The top half of a folding toy quadcopter's body closes on a lower half at a level seam, 136 x 50 mm with 4.5 mm corners; positions are from the seam's centre. Ribs of the lower half stand 1.5 high just inside the walls and locate this half, at ±26 and ±48 along both flanks, ±8 across the nose and ±19 across the tail. At four hinges, (±46.4, ±53.4), it steadies the top of a Ø6.3 post, 9.6 high, on which an 18 mm wide arm lying 0.2 to 7.2 high swings 110° toward the body's middle from its open line, 37.5° off the body's width toward the near end, with two stop keys at radius 5.5 to 7.4 reaching 9.6, each 58° wide, one centred 55° off that line away from the fold and one opposite; a 1.7 x 5 screw rises through each post and a 1.4 x 4 stands 12.4 inboard along the open line and 5.1 to the side away from the fold. A power button with a Ø12 flange, 17.3 high, shows a Ø10 ring at the centre, two Ø8 lights look forward at x ±16.3, 8 high, blades pass 21.9 high, and a hand may load any arm with 20 N, 38 mm from its hinge; 100,000 a year.

20 N at 38 mm puts 0.76 N m into a hinge, so the lugs shape this shell. It is moulded in ABS, parted at the seam, with a 1.0 mm roof and 1.15 mm flanks, which carry the lugs.

Each lug has a Ø6.55 seat round the post's top, and a boss that enters the post and takes its screw. Two stops in the lug's ceiling meet the arm's keys together, so each takes 760 / 6.45 / 2 = 59 N. The slot is deep only on the side to which the arm folds; elsewhere a wall closes it and stiffens the lug.

Eight gussets brace the flanks where the lugs join, and two ribs across the roof tie the inner ones. The roof is 1.3 mm thick round the button's symbol, with a ring below that centres the flange. The light holes are the only openings that need a slide. The roof is 19 high, 2.9 below the blades.

CAD program (CadQuery, mm):

```python
"""Upper shell, the way up it flies. The nose points to -y, and the seam lies at z = 32."""

import math
import cadquery as cq

DRAFT = 0.7  # ribs, bosses and lugs
SHELL_DRAFT = 1  # the body's flanks
SHELL, FLANK = 1.0, 1.15  # walls of both shells, and the upper shell's sides and the gussets, which carry the lugs
RIB = 0.9
SCREW_L = 4
PILOT = 1.1
BOSS = 3.1
LEAD_IN = 0.3
BODY_L, BODY_W, CORNER_R, EDGE_R = 136, 50, 4.5, 4
TOP = 51
SEAM = 32  # the shells part here
LIGHT_D = 8
LIGHT_X = 16.3
LIGHT_Z = 40
SYMBOL_D, SYMBOL_LINE, SYMBOL_GAP = 10, 1.3, 4.6  # the power button's ring and bar
BUTTON_FLANGE = 12
BUTTON_PAD, BUTTON_GAP, BUTTON_GUIDE = 1.3, 0.4, 2.6  # the roof round the symbol, the room under it, and the ring that centres the flange first
BUTTON_Z = TOP - BUTTON_PAD - BUTTON_GAP
GUSSETS, GUSSET_L = (-48, -26, 26, 48), (4.5, 8)  # brace the flanks where the lugs' sides meet them: places, and reach in the lower and upper shell
TAB_H = 1.5
ROTOR = 76.5  # the rotor axes stand on a square
ARM_ANGLE, ARM_L, ARM_W = 37.5, 38, 18
FOLD = 110
SLOT_TOP = 39.4
LUG_TOP = 43
LUG_L = 36
LUG_ROOF = 1.2
SLOT_R, SLOT_END = 9.3, -3.6
PIVOT_D = 6.3
KNUCKLE_D = 8.5
PIVOT_SCREW_D = 1.7
PIVOT_BOSS = 3.6
PIVOT_SCREW_Z = 36.1
KEY_HALF = 29
LUG_SCREW = (-12.4, -5.1)
SLOPE = math.tan(math.radians(DRAFT))
CORNERS = {"front left": (1, -1, 1), "rear right": (-1, 1, 1), "front right": (-1, -1, -1), "rear left": (1, 1, -1)}
PODS = [
    cq.Location((s * ROTOR, e * ROTOR, 0), (0, 0, 1), e * (90 - s * (90 - ARM_ANGLE)))
    for s, e, _ in CORNERS.values()
]
HINGES = [pod * cq.Location((-ARM_L, 0, 0)) for pod in PODS]
HANDS = [hand for _, _, hand in CORNERS.values()]


def level(z):
    return cq.Workplane("XY", origin=(0, 0, z))


def polar(r, angle):
    return r * math.cos(math.radians(angle)), r * math.sin(math.radians(angle))


def block(x0, x1, y0, y1, z0, z1):
    """A low block, without draft."""
    centre = ((x0 + x1) / 2, (y0 + y1) / 2, (z0 + z1) / 2)
    return cq.Workplane("XY", origin=centre).box(abs(x1 - x0), abs(y1 - y0), abs(z1 - z0))


def rib(x0, x1, y0, y1, root, tip):
    """A drafted rib or pocket, with the sizes given at its tip."""
    length, width = abs(x1 - x0), abs(y1 - y0)
    grow = 2 * abs(root - tip) * SLOPE
    return (
        cq.Workplane("XY", origin=((x0 + x1) / 2, (y0 + y1) / 2, tip))
        .rect(length, width)
        .workplane(offset=root - tip)
        .rect(length + grow, width + grow)
        .loft()
    )


def cone(r0, r1, z0, z1, at=(0, 0)):
    """A cone of radius r0 at z0 and r1 at z1."""
    return cq.Workplane(obj=cq.Solid.makeCone(r0, r1, abs(z1 - z0), pnt=(*at, z0), dir=(0, 0, math.copysign(1, z1 - z0))))


def boss(d, root, tip, at=(0, 0)):
    """A drafted boss or cored hole, of diameter d at its tip."""
    return cone(d / 2 + abs(tip - root) * SLOPE, d / 2, root, tip, at)


def pin(d, z0, z1):
    """A straight pin or seat."""
    return level(z0).circle(d / 2).extrude(z1 - z0)


def seat(d, mouth, floor, lead=LEAD_IN):
    """A straight hole with a lead-in at its mouth, which faces down."""
    return pin(d, mouth, floor).union(cone(d / 2 + lead, d / 2 - 0.1, mouth, mouth + lead + 0.1))


def sector(r0, r1, a0, a1, z0, z1):
    """Part of a ring."""
    middle = (a0 + a1) / 2
    return (
        level(z0)
        .moveTo(*polar(r0, a0))
        .lineTo(*polar(r1, a0))
        .threePointArc(polar(r1, middle), polar(r1, a1))
        .lineTo(*polar(r0, a1))
        .threePointArc(polar(r0, middle), polar(r0, a0))
        .close()
        .extrude(z1 - z0)
    )


def at_lugs(feature):
    """A feature drawn for an arm that folds anticlockwise from above, at all four lugs; mirrored where the arm folds clockwise."""
    shape = feature.val()
    return cq.Workplane("XY").newObject(
        [(shape if hand > 0 else shape.mirror("XZ")).moved(hinge) for hinge, hand in zip(HINGES, HANDS)]
    )


def hull(to, inset=0):
    """The body from the seam up to a level, with rounded edges; with an inset, the room inside it."""
    section = cq.Sketch().rect(BODY_W - 2 * inset, BODY_L - 2 * inset).vertices().fillet(CORNER_R - inset)
    return (
        level(SEAM)
        .placeSketch(section)
        .extrude(to - inset - SEAM, taper=SHELL_DRAFT)
        .faces(">Z")
        .edges()
        .fillet(EDGE_R - inset)
    )


def upper_room():
    return hull(TOP + FLANK - SHELL, FLANK)


def lug(to, inset=0):
    """A hinge lug from the seam up to a level; with an inset, the room inside it."""
    r = ARM_W / 2 - inset
    return (
        level(SEAM)
        .moveTo(0, -r)
        .threePointArc((r, 0), (0, r))
        .lineTo(-LUG_L, r)
        .lineTo(-LUG_L, -r)
        .close()
        .extrude(to - inset - SEAM, taper=DRAFT)
    )


def swing(z0, z1, grow=0):
    """The room that an arm sweeps in its lug; it narrows from z0 to z1."""
    r = SLOT_R + grow
    height = abs(z1 - z0)
    touch, along = polar(r - 0.05, FOLD + 90), polar(ARM_W, FOLD)
    points = [
        (SLOT_END - grow, -ARM_W),
        (ARM_W, -ARM_W),
        (ARM_W, ARM_W),
        (touch[0] + along[0], touch[1] + along[1]),
        touch,
        (SLOT_END - grow, -ARM_W / 3),
    ]
    room = (
        cq.Workplane("XY")
        .polyline(points)
        .close()
        .extrude(height, taper=DRAFT)
        .union(boss(2 * (r - height * SLOPE), 0, height))
    )
    if z1 < z0:
        room = room.mirror("XY")
    return room.translate((0, 0, z0))


LUG_CEILING = LUG_TOP - LUG_ROOF
PIVOT_SEAT, PIVOT_LID = PIVOT_D + 0.25, PIVOT_SCREW_Z + SHELL


def upper_lug_room():
    inside = lug(LUG_CEILING + SHELL, SHELL)
    room = (
        inside.cut(swing(LUG_CEILING + 1, SEAM - 1, SHELL + 0.15))  # the wall that ends the slot
        .union(swing(SEAM - 1, LUG_CEILING + 1).intersect(inside))
        .union(swing(SEAM - 1, SLOT_TOP))
        .cut(pin(KNUCKLE_D, SLOT_TOP, LUG_CEILING))  # the post's seat
    )
    for start in (FOLD / 2 + KEY_HALF, FOLD / 2 + KEY_HALF + 180):  # two stops; both bear, open and folded
        end = start + 180 - FOLD - 2 * KEY_HALF
        room = room.cut(sector(PIVOT_SEAT / 2 + 0.4, ARM_W / 2 - 0.5, start, end, SLOT_TOP, LUG_CEILING))
    x, y = LUG_SCREW  # webs tie the screw's boss to the slot's wall and the lug's side
    return (
        room.cut(boss(BOSS, LUG_CEILING, SEAM, LUG_SCREW))
        .cut(rib(x, x + 4, y - RIB / 2, y + RIB / 2, LUG_CEILING, SEAM))
        .cut(rib(x - RIB / 2, x + RIB / 2, y - 3.6, y, LUG_CEILING, SEAM))
    )


def upper_lug_holes():
    return (
        pin(PIVOT_SEAT, SLOT_TOP - 1, LUG_CEILING)
        .union(cone(PIVOT_SEAT / 2 + LEAD_IN, PIVOT_SEAT / 2 - 0.1, SLOT_TOP, SLOT_TOP + LEAD_IN + 0.1))
        .union(boss(PILOT - 0.1, SEAM, SEAM + SCREW_L + 2, LUG_SCREW))
    )


def pivot_boss():
    """Enters the post first as the body is closed, and takes the post's screw."""
    return (
        boss(PIVOT_BOSS, LUG_CEILING, PIVOT_LID)
        .faces("<Z")
        .edges()
        .chamfer(LEAD_IN)
        .cut(seat(0.8 * PIVOT_SCREW_D, PIVOT_LID, LUG_CEILING, 0.2))
    )


def gussets(root, tip, reach):
    """Ribs inside both flanks, which reach in from the wall at their root and run out at their tip."""
    edge = BODY_W / 2 - SHELL - 1.6
    ribs = cq.Workplane("XY")
    for side in (-1, 1):
        for y in GUSSETS:
            ribs = ribs.union(
                rib(side * (BODY_W / 2 - reach), side * BODY_W / 2, y - FLANK / 2, y + FLANK / 2, root, tip)
            )
    between = (
        cq.Workplane("XZ")
        .polyline([(-edge, tip), (edge, tip), (BODY_W / 2 - reach, root), (reach - BODY_W / 2, root)])
        .close()
        .extrude(BODY_L, both=True)
    )
    return ribs.cut(between)


def symbol(grow=0):
    """The power button's open ring and bar, through the pad."""
    floor = TOP - BUTTON_PAD
    gap = SYMBOL_GAP / 2 - grow
    line = SYMBOL_LINE + 2 * grow
    bar = (
        cq.Workplane("XY", origin=(0, -SYMBOL_D / 4, floor))
        .slot2D(SYMBOL_D / 2 - 0.6 + line, line, 90)
        .extrude(BUTTON_PAD)
    )
    return (
        level(floor)
        .circle(SYMBOL_D / 2 + grow)
        .circle(SYMBOL_D / 2 - SYMBOL_LINE - grow)
        .extrude(BUTTON_PAD)
        .cut(block(-gap, gap, -SYMBOL_D, 0, floor - 1, TOP + 1))
        .union(bar)
    )


def make_upper_shell():
    shell = (
        hull(TOP)
        .union(at_lugs(lug(LUG_TOP)))
        .cut(upper_room())
        .cut(at_lugs(upper_lug_room()))
        .cut(at_lugs(upper_lug_holes()))
        .union(at_lugs(pivot_boss()))
        .union(gussets(TOP, SEAM + TAB_H + 0.5, GUSSET_L[1]).intersect(hull(TOP, SHELL / 2)))
    )
    reach = BODY_W / 2 - GUSSET_L[1] + 2
    for y in GUSSETS[1:3]:  # ribs across the roof tie the inner gussets
        shell = shell.union(block(-reach, reach, y - FLANK / 2, y + FLANK / 2, TOP - SHELL - 2.4, TOP - SHELL))
    lights = (
        cq.Workplane("XZ", origin=(0, -BODY_L / 2, 0))
        .pushPoints([(-LIGHT_X, LIGHT_Z), (LIGHT_X, LIGHT_Z)])
        .circle(LIGHT_D / 2)
        .extrude(-3)
    )
    return (
        shell.union(pin(BUTTON_FLANGE + 0.3 + 2 * RIB, BUTTON_Z - BUTTON_GUIDE, TOP - SHELL))  # pad and guide for the button
        .cut(seat(BUTTON_FLANGE + 0.3, BUTTON_Z - BUTTON_GUIDE, TOP - BUTTON_PAD))
        .cut(symbol(0.2))
        .cut(lights)
    )


result = make_upper_shell()
```
